In the speed governor of a clockwork motor this wheel drives a worm, stepping the speed up 20 times. The hardened worm is right-handed, with three starts of normal module 0.4 on a 2.8 mm pitch diameter, and crosses the wheel's axis at 90°. The wheel is pressed on a 2.83 mm arbor seat. It turns at about 85 rpm and passes at most 4.5 mN·m. A neighbouring 4 mm arbor stands 18 mm from its axis. The wheel speeds up from rest each time the owner releases the stop, so it should be light. Build quantity is 150 a year.

Three starts and a 20:1 step need 60 teeth. The worm's lead angle is asin(3 × 0.4 / 2.8) = 25.4°, and with crossed axes the wheel's teeth take the same angle and hand. The pitch diameter becomes 0.4 × 60 / cos 25.4° = 26.6 mm and the tip diameter 27.4 mm, which passes the neighbouring arbor with 2.3 mm to spare.

The load on a tooth is only 4.5 / 13.3 = 0.34 N. Straight helical teeth in 1.52 mm sheet are therefore enough, without a hollowed rim. The wheel also needs no exact position along its arbor.

Brass runs well against the hardened worm. The blank is laser-cut, reamed to 2.8 mm for a 0.03 mm press fit, and hobbed on that bore so that the teeth run true. Five 6.2 mm holes lighten it and leave 2.2 mm of metal round the bore.

CAD program (CadQuery, mm):

```python
"""Worm wheel."""

from math import acos, asin, atan2, cos, degrees, pi, radians, sin, tan
import cadquery as cq

SHEET = 1.52


def toward(start, angle, distance):
    return start[0] + distance * cos(radians(angle)), start[1] + distance * sin(radians(angle))


WORM_WHEEL = (0.4, 60, 0)
BACKLASH = 0.06
WORM_STARTS = 3
WORM_PITCH_D = 2.8
LEAD_ANGLE = degrees(asin(WORM_STARTS * WORM_WHEEL[0] / WORM_PITCH_D))  # 25 degrees: the wheel drives the worm up to a friction of 0.37, three times that of the oiled flanks


def gear_outline(module, teeth, shift, helix=0):
    """Involute teeth of 20 degrees, the first on +x."""
    pitch, pressure = module * teeth / 2 / cos(radians(helix)), atan2(tan(radians(20)), cos(radians(helix)))
    base, tip, root = pitch * cos(pressure), pitch + module * (1 + shift), pitch - module * (1.25 - shift)
    involute = lambda a: tan(a) - a
    half = lambda r: degrees(((pi / 2 + 2 * shift * tan(radians(20))) * module / cos(radians(helix)) - BACKLASH) / 2 / pitch + involute(pressure) - involute(acos(min(base / r, 1))))
    at = lambda r, side, tooth: toward((0, 0), 360 * tooth / teeth + side * half(r), r)
    middle = (2 * root + tip) / 3
    outline = cq.Workplane("XY").moveTo(*at(root, -1, 0))
    for k in range(teeth):
        if k:
            outline = outline.lineTo(*at(root, -1, k))
        outline = (
            outline.threePointArc(at(middle, -1, k), at(tip, -1, k))
            .lineTo(*at(tip, 1, k))
            .threePointArc(at(middle, 1, k), at(root, 1, k))
        )
    return outline.close()


def tip_d(module, teeth, shift, helix=0):
    return module * (teeth / cos(radians(helix)) + 2 + 2 * shift)


def crossings(d):
    """The five lightening holes of a wheel: radius of their circle, and their diameter."""
    return round(0.27 * d, 1), round(0.25 * d, 1)


THIRD_SEAT = 2.8
teeth = WORM_WHEEL
bore = THIRD_SEAT
thickness = SHEET
helix = LEAD_ANGLE

circle, d = crossings(tip_d(*teeth))
twist = degrees(thickness * tan(radians(helix)) / (teeth[0] * teeth[1] / 2 / cos(radians(helix))))

result = (
    gear_outline(*teeth, helix)
    .twistExtrude(thickness, twist)
    .faces(">Z")
    .workplane(origin=(0, 0, thickness))
    .hole(bore)
    .polarArray(circle, 0, 360, 5)
    .hole(d)
)
```
